- Cross member at the nose of a tracked mower. It joins the two side plates and backs up the bumper.
- Datum: the bumper's flat back face, the rails' top face and the machine's centre line.
- Side plates: inner faces 578 mm apart; the part is welded between them, its top level with the rails.
- Bumper: four M10 bolts at x = ±198 and ±241, 28 mm below the rails' top. A 20 mm sleeve round each bolt carries its clamping force and ends 36 mm behind the bumper's back face.
- Lamp bar and lamps sit on top, 20 mm behind the datum face: M8 at x = ±96, M6 at x = ±160. Their nuts must be reachable with a socket from below.
- Load: 2,270 N pushed rearward at mid-span when the tracks drive the bumper into a stump, and sharper blows.
- Outdoors; 400 a year.

The load bends a long span and comes as blows, so I want a closed section with strength in hand. I take S355 tube, 50 mm high, 40 mm deep and 4 mm thick, sawn to 578 mm and drilled.

Taken as simply supported, it sees 2,270 × 578 / 4 = 328 N m. With a section modulus of about 6,800 mm³ that is 48 MPa, so a blow several times harder still stays under yield.

The 40 mm depth with a 4 mm wall puts the inside of the rear wall at 36 mm, where the bumper's sleeves end. The front wall therefore has 20.5 mm holes for the sleeves and the rear wall 11 mm holes for the bolts. The bolts clamp solid metal and can't crush the tube.

On top there are 9 and 6.6 mm holes. Below each, a 20.5 mm hole lets a socket reach the nut under the top wall. These holes lie at mid-depth, where the rearward load bends the tube least.

CAD program (FreeCAD, mm):

```python
"""Front member. Tube 50 x 40 x 4 along x; it takes the bumper's blows.

Its origin is the tube's centre, 20 behind the bumper's back face and 25 below the rails' top; the bumper is at -y, and z points up.
"""

import FreeCAD as App
import Part
from FreeCAD import Vector

SIDE_T = 5
CLEAR = {3: 3.4, 4: 4.5, 6: 6.6, 8: 9, 10: 11}  # clearance holes
SIDE_X = 294
RAIL_Z = 329
MEMBER_W, MEMBER_H, MEMBER_T = 40, 50, 4
BUMPER_Z = 301
BUMPER_BOLTS = (-241, -198, 198, 241)
CRUSH_HOLE = 20.5
HOOD_BOLT_X = 96
LAMP_X, LAMP_FOOT, SPANNER_HOLE = 216, 56, 20.5
SIDES = (1, -1)  # left, right


def rounded_bar(w, h, r):
    """A bar along x, w wide and h high, with its long edges rounded."""
    half = SIDE_X - SIDE_T
    bar = Part.makeBox(2 * half, w, h, Vector(-half, -w / 2, -h / 2))
    return bar.makeFillet(r, [e for e in bar.Edges if e.BoundBox.XLength > half])


def rod(d, a, b):
    """A cylinder from point a to point b."""
    way = Vector(*b) - Vector(*a)
    return Part.makeCylinder(d / 2, way.Length, Vector(*a), way)


MEMBER_BOLTS = [(s * x, d) for s in SIDES for x, d in ((HOOD_BOLT_X, 8), (LAMP_X - LAMP_FOOT, 6))]

tube = rounded_bar(MEMBER_W, MEMBER_H, 2 * MEMBER_T)
tube = tube.cut(rounded_bar(MEMBER_W - 2 * MEMBER_T, MEMBER_H - 2 * MEMBER_T, MEMBER_T))
bolt_z = BUMPER_Z - RAIL_Z + MEMBER_H / 2
for x in BUMPER_BOLTS:
    tube = tube.cut(rod(CLEAR[10], (x, 0, bolt_z), (x, MEMBER_W, bolt_z)))
    tube = tube.cut(rod(CRUSH_HOLE, (x, 0, bolt_z), (x, -MEMBER_W, bolt_z)))
for x, d in MEMBER_BOLTS:  # the nuts bear under the top wall; a socket reaches them from below
    tube = tube.cut(rod(CLEAR[d], (x, 0, 0), (x, 0, MEMBER_H)))
    tube = tube.cut(rod(SPANNER_HOLE, (x, 0, 0), (x, 0, -MEMBER_H)))

result = tube
Part.show(result)
```
